- Job: the underside of a drone's left wing panel, bonded to ribs, to the walls of two foam cores whose open channels are up to 143 mm wide, to the strip that the aileron hinges on, to the servo cover's frame, to the tip cap, and to the upper skin at nose and tail.
- Datum: leading edge at the root; distances are out along the span, then aft.
- Section: 11.5% thick, 3% camber. Chord 520 mm at the root and 355 mm at 2,155 mm out; the trailing edge is straight.
- Four metal bosses, 12 x 18, come through at 661 and 729 mm out, 142 and 398 mm aft.
- An electrical socket, 20 x 70, opens downward at 695 mm out, 285 mm aft. Its plug comes up from below in a boot, 21 x 69, which ends 2 mm inside the skin's outer face.
- The aileron reaches from 1,130 to 2,020 mm out, hinged 435 mm aft.
- A servo cover, 68 x 66, is centred 1,557 mm out, 345 mm aft.
- Air pressure about 1 kPa at 3 g.
- Sun and rain; 30 a year.

Ribs and the foam's walls hold the surface in strips, so the skin mainly has to be smooth, light and weatherproof. I choose ASA sheet 0.8 mm thick; how far it bulges over the widest channel is to be tested. It is vacuum-formed in one length, since the lower half of the section has no undercut, and then routed.

The outer face is the true wing section and the thickness lies inward. The edges are trimmed back 0.09 mm for the glue seams with the upper skin and the tip cap, and the rear edge is drawn to a small chamfer.

Every opening is routed with play, because bosses and socket are set by the ribs and not by the skin: 1 mm at each side of the bosses and servo cover, and 1.5 mm fore and aft of the bosses. The socket's opening is 72 mm long, which leaves 1 mm at each end of the socket, and 23 mm wide, because the plug's boot reaches into it and is wider than the socket: the boot has 1 mm at each side, where 22 mm would leave it only 0.5 mm. Aileron, bosses and socket get 3 mm corners, as sharp ones would start cracks. The aileron's cut-out is 894 mm long and open to the rear.

The part in build123d (millimetres):

```python
"""Left lower wing skin. x runs out along the span and is 140 at the root; y runs aft from the root's leading edge, and z up.
What concerns a tail, a rudder or a pitot probe serves other skins and is idle here."""

from build123d import *

SKIN_SEAM = 0.09
WING = Location((0, -195, 571), (-3.5, 0, 0))
ROOT_X, TIP_X, ROOT_CHORD, TIP_CHORD = 140, 2295, 520, 355
ANHEDRAL, ROOT_FOOT = 1, -18  # a panel slopes down from its root's lower edge, and lift bends it level
PANEL = WING * Pos(ROOT_X, 0, ROOT_FOOT) * Rot(0, ANHEDRAL, 0) * Pos(-ROOT_X, 0, -ROOT_FOOT)
CAMBER, THICKNESS, EDGE, SKIN = 0.03, 0.115, 1.5, 0.8  # EDGE: half of the blunt trailing edge
BOOM_X, BOLT_X, BOOM_RIB, BOSS_W = 835, 34, 12, 18
AILERON_X, AILERON_L, AILERON_CHORD, AILERON_Z = 1715, 890, 85, 7
PITOT_X = 2238
TAIL_ROOT, TAIL_TIP, TAIL_CHORD, TAIL_SWEEP = 4, 593, 340, 76
TAIL_SKIN = 1  # what it has more than the wing's lies outside the section
RUDDER_X, RUDDER_CHORD, RUDDER_ROOT = 235, 76, 42  # RUDDER_X: its horn
RUDDER_HINGES = (-155, 67, 295)
HINGE_GAP = 1.5
HINGE_SCREW_X = 12
HINGE_SCREW_Y = -9
HINGE_SCREW_HOLE = 2.5
ROD_L = 80
SERVO_L = 40.4
SERVO_AX = 10.1
COVER_X = (-52, 16)
COVER_W = 66
COVER_TILT = 3
BOOM_IN_WING = Location((BOOM_X, 179, -43), (2.3, 0, 0))
BOOM = PANEL * BOOM_IN_WING  # the boom, a tube under the wing, hangs from the four bosses, square to the wing
UPRIGHT = BOOM * Rot(0, -ANHEDRAL, 0)  # and its plug upright
CLAMP_Y = (-36, 220)
CLAMP_TOP = 26
BOSS_TOP = (82.5, 62.5)
CABLE_SLOT = (107, 64, 10)  # in the boom, under the socket: middle, length, width
BOOT = (21, 69)  # round the boom's plug; it reaches through the skin
BOOM_SOCKET, BOOM_SOCKET_Z = (20, 70, 18), 35
HANG = (Align.CENTER, Align.CENTER, Align.MAX)
CUT = Mode.SUBTRACT


def facing(point, way, x_dir=None):
    """A place whose z points the given way."""
    return Plane(origin=point, x_dir=x_dir, z_dir=way).location


def spot(place, x=0, y=0, z=0):
    return (place * Pos(x, y, z)).position


def hole(places, d, depth):
    """Holes down from each place."""
    with Locations(*places):
        Cylinder(d / 2, depth, align=HANG, mode=CUT)


def lines(*points):
    return [Edge.make_line(a, b) for a, b in zip(points, points[1:])]


def foil(chord, camber, side, inset=0):
    """Points along the upper (1) or lower (-1) surface of a four-digit aerofoil, from nose to tail."""
    def at(t):
        s = t * t
        half = 5 * THICKNESS * chord * (0.2969 * t - 0.126 * s - 0.3516 * s**2 + 0.2843 * s**3 - 0.1036 * s**4) + EDGE * s
        rise = camber * chord * ((0.8 * s - s * s) / 0.16 if s < 0.4 else (0.2 + 0.8 * s - s * s) / 0.36)
        return Vector(s * chord, rise + side * half)

    points = [Vector(inset, 0)]
    for t in (k / 16 for k in range(1, 16)):
        run = (at(t + 0.001) - at(t - 0.001)).normalized()
        points.append(at(t) + Vector(run.Y, -run.X) * side * inset)
    return [*points, Vector(chord - inset, side * (EDGE - 0.8 * inset))]


def curve(points):
    return Edge.make_spline(points, parameters=list(range(len(points))))


def spanwise(x):
    """The place of a rib, drawn in x and y."""
    return facing((x, 0, 0), (1, 0, 0), (0, 1, 0))


def wing_foil(x):
    """Nose, chord and camber at a station."""
    nose = (ROOT_CHORD - TIP_CHORD) * (x - ROOT_X) / (TIP_X - ROOT_X)
    return nose, ROOT_CHORD - nose, CAMBER


def tail_foil(x):
    nose = TAIL_SWEEP * x / TAIL_TIP
    return nose, TAIL_CHORD - nose, 0


def panel_skin(foil_at, x0, x1, side, thickness):
    """The upper or lower skin of a panel."""
    def section(nose, chord, camber):
        outer, inner = ([p + Vector(nose, 0) for p in foil(chord, camber, side, inset)] for inset in (SKIN - thickness, SKIN))
        seam = lambda point: Vector(point.X, side * SKIN_SEAM)
        tail = seam(outer[-1])
        outer[0], inner[0], outer[-1] = seam(outer[0]), seam(inner[0]), inner[-1] + Vector(0, side * thickness)
        rounding = [inner[-1] + Vector(0.75, side * 0.75) * thickness, inner[-1] + Vector(thickness, 0)]
        if camber and side < 0:  # the sheet is drawn to a chamfer round this edge
            outer[-1], rounding = outer[-1] + (outer[-2] - outer[-1]).normalized() * 0.75 * thickness, rounding[1:]
        return Wire([curve(outer), *lines(outer[-1], *rounding, tail, seam(inner[-1]), inner[-1]), curve(inner), *lines(inner[0], outer[0])])

    return Solid.make_loft([spanwise(x) * section(*foil_at(x)) for x in (x0, x1)], ruled=True)


AILERON = Pos(AILERON_X, ROOT_CHORD - AILERON_CHORD, AILERON_Z)
RUDDER = Pos(RUDDER_X, TAIL_CHORD - RUDDER_CHORD, 0)
RUDDER_SPAN = (RUDDER_ROOT - RUDDER_X, TAIL_TIP - RUDDER_X)
SERVO_BAY = Pos(0, -ROD_L, 0) * Rot(COVER_TILT, 0, 0) * Pos(0, SERVO_AX - SERVO_L / 2, 0)  # the middle of the servo, in a flap's frame
SOCKET_SEAT = PANEL.inverse() * UPRIGHT * Pos(0, CABLE_SLOT[0], BOOM_SOCKET_Z)
BOLTS_X = (BOOM_X - BOLT_X, BOOM_X + BOLT_X)  # the middles of the boom ribs
PITOT_NOSE = wing_foil(PITOT_X)[0]
HINGE_SCREWS = [(x + s * HINGE_SCREW_X, HINGE_SCREW_Y) for x in RUDDER_HINGES for s in (-1, 1)]


def cover_outline(grow=0):
    with BuildSketch() as outline:
        with Locations((sum(COVER_X) / 2, 0)):
            RectangleRounded(COVER_X[1] - COVER_X[0] + 2 * grow, COVER_W + 2 * grow, 4 + grow)
    return outline.face()


def skin_windows(surface, side):
    """What is routed out of a skin, seen from above."""
    flap, span = (AILERON, (-AILERON_L / 2, AILERON_L / 2)) if surface == "wing" else (RUDDER, (RUDDER_SPAN[0], RUDDER_SPAN[1] + 30))
    flat = Pos(0, 0, -flap.position.Z) * flap
    with BuildSketch() as windows:
        with Locations(flat * Pos(sum(span) / 2, 60 - HINGE_GAP)):
            RectangleRounded(span[1] - span[0] + 4, 120, 3)
        if side < 0:
            add(flat * Pos(0, spot(SERVO_BAY).Y) * cover_outline(1))
        if surface == "wing":
            for y, top in zip(CLAMP_Y, BOSS_TOP):
                with Locations(*((x, spot(BOOM_IN_WING, 0, y, top if side > 0 else CLAMP_TOP).Y) for x in BOLTS_X)):
                    RectangleRounded(BOOM_RIB + 2, BOSS_W + 3, 3)
            if side < 0:
                with Locations(tuple(spot(SOCKET_SEAT, z=-10))[:2]):
                    RectangleRounded(BOOT[0] + 2, BOOM_SOCKET[1] + 2, 3)  # the boot is wider than the socket, and shorter
    return windows.sketch


def pitot_notch():
    with BuildSketch() as notch:
        with Locations((PITOT_X, PITOT_NOSE - 7)):
            SlotOverall(20, 7, rotation=90)
    return notch.sketch


def at(points, z=0):
    return [Pos(x, y, z) for x, y in points]


surface = "wing"
side = -1
pitot = False

foil_at, x0, x1, thickness = (wing_foil, ROOT_X, TIP_X - SKIN_SEAM, SKIN) if surface == "wing" else (tail_foil, TAIL_ROOT, TAIL_TIP, TAIL_SKIN)
with BuildPart() as part:
    add(panel_skin(foil_at, x0, x1, side, thickness))
    extrude(skin_windows(surface, side), 80, dir=(0, 0, 1), both=True, mode=CUT)
    if pitot:
        extrude(pitot_notch(), 20, both=True, mode=CUT)
    if surface == "tail" and side > 0:
        hole([RUDDER * Pos(x, y, 20) for x, y in HINGE_SCREWS], HINGE_SCREW_HOLE, 20)

result = part.part
```
